A sliding platform carries 50 kg trays along a 78 mm square cylinder barrel; we make 500 a year. Datum: barrel centre and carriage middle; the load face looks to -y. The tray needs M8 threads at x ±50 and ±100, z ±12.5 and ±43.5, and presses with 500 N. Four guide slides, 7.95 mm wide, run in vee grooves in the barrel's ±z faces at y -26.5, from x ±1 to ±128, standing 8 mm above those faces. Steel strips 250×7.6×2 mm back them, and the +z strip must be adjustable for wear. Each slide is held by an M4 screw at x ±120. Drive blocks 15.94 mm wide sit at x ±70, from z 46.3 to 61.3 and y -54.5 inward; from y -33 inward their underside is at z 49.6, to clear the +z strip. They are bolted to the cylinder's slider, whose side lies at y -18; they push with 1,414 N, nearly without play, yet float in y/z. A magnet, 8×8 mm, faces the barrel at z -6.5. Room: 270 mm long, z ±70, y to -71. Mass target: 2 kg.

The barrel has to be gripped on two opposite faces, which makes the section a C. It is extruded in 6063-T6, then milled and anodised. At about 0.6 dm³ it weighs 1.6 kg; steel would weigh 4.7 kg.

It is 260 mm long and 123 mm across the jaws, with the load face at y -58. The wall is 16 mm thick, and 13 mm where the tray's threads pass through hollows. It is thinner still at the empty slots near z ±26.5, where the stepped load face and its centre lines leave 9.4 mm, and behind the magnet, with 9 mm. Inside, it clears the barrel by 3 mm.

The jaws are 19.5 mm thick, to hold 8 mm slots for the slides and strips. The +z slot is 0.5 mm deeper, and four M6 set screws there press the strip down as the slides wear.

Notches 16 mm wide take the drive blocks with 0.06 mm of play along the barrel. They are open at the top and leave 1 mm below the blocks, which also clear the strip by 0.6 mm, so only push and pull pass. The magnet's pocket keeps it 2 mm from the barrel.

The model, in CadQuery:

```python
"""Platform."""

from math import radians, tan
import cadquery as cq

SIDE = 78
HALF = SIDE / 2
EDGE = 0.5
DRILL_POINT = 118
VEE_AT = 26.5
SENSOR_Z = -6.5
PLATFORM_L, PLATFORM_H, FACE_EDGE = 260, 123, 2
FACE_Y, BACK_Y, HOLLOW_Y, JAW_Y, JAW_Z = -58, -42, -45, -20, 42
LOAD_HOLE, LOAD_COLUMNS, LOAD_ROWS = 8, (-100, -50, 50, 100), (-43.5, -12.5, 12.5, 43.5)
LOAD_DEPTH = 17.5  # through the wall
STEP_Z, STEP_W, STEP_DEPTH = 28, 16, 1.2
LINE_W, LINE_DEPTH = 1.2, 0.4
HOLLOW = (4.5, 8, 17, 20)  # z at which the back wall's hollow begins, lies flat and ends
ARCH_FOOT, ARCH_START, ARCH_Z, ARCH_R, ARCH_END = 35, 38, 44, 4, -35
SLIDE_SLOT_W = 8
SLIDE_BACK = 8
KEEPER = 4
KEEPER_X, KEEPER_MOUTH, KEEPER_SUNK = 120, 6.5, 4
PRESSURE_T = 2
PRESSURE_LIFT = 0.5
ADJUSTER = 6
ADJUSTER_MOUTH = 8
MAGNET, MAGNET_GAP = (8, 8), 2
GLUE_PLAY = 0.1
BLOCK_X = 70
BLOCK_W = 16
NOTCH_Z = 45.3
BOTH = (1, -1)
SLIDE_SEAT = HALF + SLIDE_BACK
JAW_FLOOR = SLIDE_SEAT + PRESSURE_T
Y = cq.Vector(0, 1, 0)
Z = cq.Vector(0, 0, 1)


def hole(body, at, way, d, depth, point=True, mouth=0):
    """Cuts a hole from at along way, with the drill's point or a flat floor, and a countersink of diameter mouth."""
    at = cq.Vector(*at)
    body = body.cut(cq.Workplane(obj=cq.Solid.makeCylinder(d / 2, depth, at, way)))
    if mouth:
        body = body.cut(cq.Workplane(obj=cq.Solid.makeCone(mouth / 2, d / 2, (mouth - d) / 2, at, way)))
    if point:
        tip = cq.Solid.makeCone(d / 2, 0, d / 2 / tan(radians(DRILL_POINT / 2)), at + way * depth, way)
        body = body.cut(cq.Workplane(obj=tip))
    return body


def section():
    """The platform's end, from which its profile runs along x."""
    return cq.Workplane("YZ", origin=(-PLATFORM_L / 2, 0, 0))


def arch(angle):
    """The point of the arch at angle."""
    a = cq.Vector(ARCH_R, 0, 0).transform(cq.Plane((0, 0, 0)).rotated((0, 0, angle)).rG) if False else None
    return a


def platform_profile():
    centre = cq.Vector(HOLLOW_Y + ARCH_R, ARCH_Z, 0)
    arch_end, arch_top = [
        (centre + cq.Vector(*cq.Edge.makeCircle(ARCH_R, angle1=0, angle2=angle).endPoint().toTuple())).toTuple()[:2]
        for angle in (30, 105)
    ]
    half = (
        section()
        .polyline([(HOLLOW_Y, ARCH_Z), (HOLLOW_Y, ARCH_START), (BACK_Y, ARCH_FOOT), (BACK_Y, HOLLOW[3]), (HOLLOW_Y, HOLLOW[2]), (HOLLOW_Y, HOLLOW[1]),
                   (BACK_Y, HOLLOW[0]), (BACK_Y, 0), (FACE_Y, 0), (FACE_Y, PLATFORM_H / 2), (JAW_Y, PLATFORM_H / 2), (JAW_Y, JAW_Z), (ARCH_END, JAW_Z)])
        .lineTo(*arch_end)
        .threePointArc(arch_top, (HOLLOW_Y, ARCH_Z))
        .close()
        .extrude(PLATFORM_L)
    )
    half = half.edges("|X").edges(cq.selectors.BoxSelector((-1, HOLLOW_Y - 0.01, 1), (1, ARCH_END + 0.01, ARCH_Z - 1))).fillet(2)
    half = half.edges("|X and >Z").fillet(EDGE)
    # The slide's slot in the jaw, and the empty slot in the back wall
    half = half.cut(section().moveTo(-VEE_AT, (JAW_FLOOR + HALF) / 2).rect(SLIDE_SLOT_W, JAW_FLOOR - HALF).extrude(PLATFORM_L))
    half = half.cut(section().moveTo(-SLIDE_SEAT + SLIDE_BACK / 2, VEE_AT).rect(SLIDE_BACK, SLIDE_SLOT_W).extrude(PLATFORM_L))
    half = half.cut(section().moveTo(FACE_Y, STEP_Z).rect(2 * STEP_DEPTH, STEP_W).extrude(PLATFORM_L))
    body = half.union(half.mirror("XY"))
    # the upper strip has room to be set
    body = body.cut(section().moveTo(-VEE_AT, JAW_FLOOR).rect(SLIDE_SLOT_W, 2 * PRESSURE_LIFT).extrude(PLATFORM_L))
    # Centre lines along the load face
    for y, z in [(FACE_Y, z) for z in (0, *LOAD_ROWS)] + [(FACE_Y + STEP_DEPTH, side * STEP_Z) for side in BOTH]:
        body = body.cut(section().polyline([(y, z - LINE_W / 2), (y + LINE_DEPTH, z), (y, z + LINE_W / 2)]).close().extrude(PLATFORM_L))
    return body


platform = platform_profile()
for x in LOAD_COLUMNS:
    for z in LOAD_ROWS:
        platform = hole(platform, (x, FACE_Y, z), Y, LOAD_HOLE, LOAD_DEPTH, point=False, mouth=LOAD_HOLE + 2 * EDGE)
    platform = hole(platform, (x, -VEE_AT, PLATFORM_H / 2), Z * -1, ADJUSTER, PLATFORM_H / 2 - JAW_Z, point=False, mouth=ADJUSTER_MOUTH)
for end in BOTH:
    # chamfer on the load face's end
    platform = platform.cut(
        cq.Workplane("XY", origin=(end * PLATFORM_L / 2, FACE_Y, -PLATFORM_H / 2)).polygon(4, 2 * FACE_EDGE).extrude(PLATFORM_H)
    )
    # Notch for a coupling block, with its lead-in
    platform = platform.cut(
        cq.Workplane("XZ").moveTo(end * BLOCK_X, NOTCH_Z + PLATFORM_H / 4).rect(BLOCK_W, PLATFORM_H / 2).extrude(-FACE_Y)
    )
    platform = platform.cut(
        cq.Workplane("XZ")
        .pushPoints([(end * BLOCK_X + side * BLOCK_W / 2, PLATFORM_H / 2) for side in BOTH])
        .polygon(4, 2 * EDGE)
        .extrude(-FACE_Y)
    )
    for side in BOTH:
        at = (end * KEEPER_X, -VEE_AT, side * PLATFORM_H / 2)
        platform = hole(platform, at, Z * -side, KEEPER, PLATFORM_H / 2 - JAW_Z, point=False)
        platform = hole(platform, at, Z * -side, KEEPER_MOUTH, KEEPER_SUNK)
platform = hole(platform, (0, -HALF, SENSOR_Z), Y * -1, MAGNET[0] + GLUE_PLAY, MAGNET_GAP + MAGNET[1], point=False)

result = platform
```
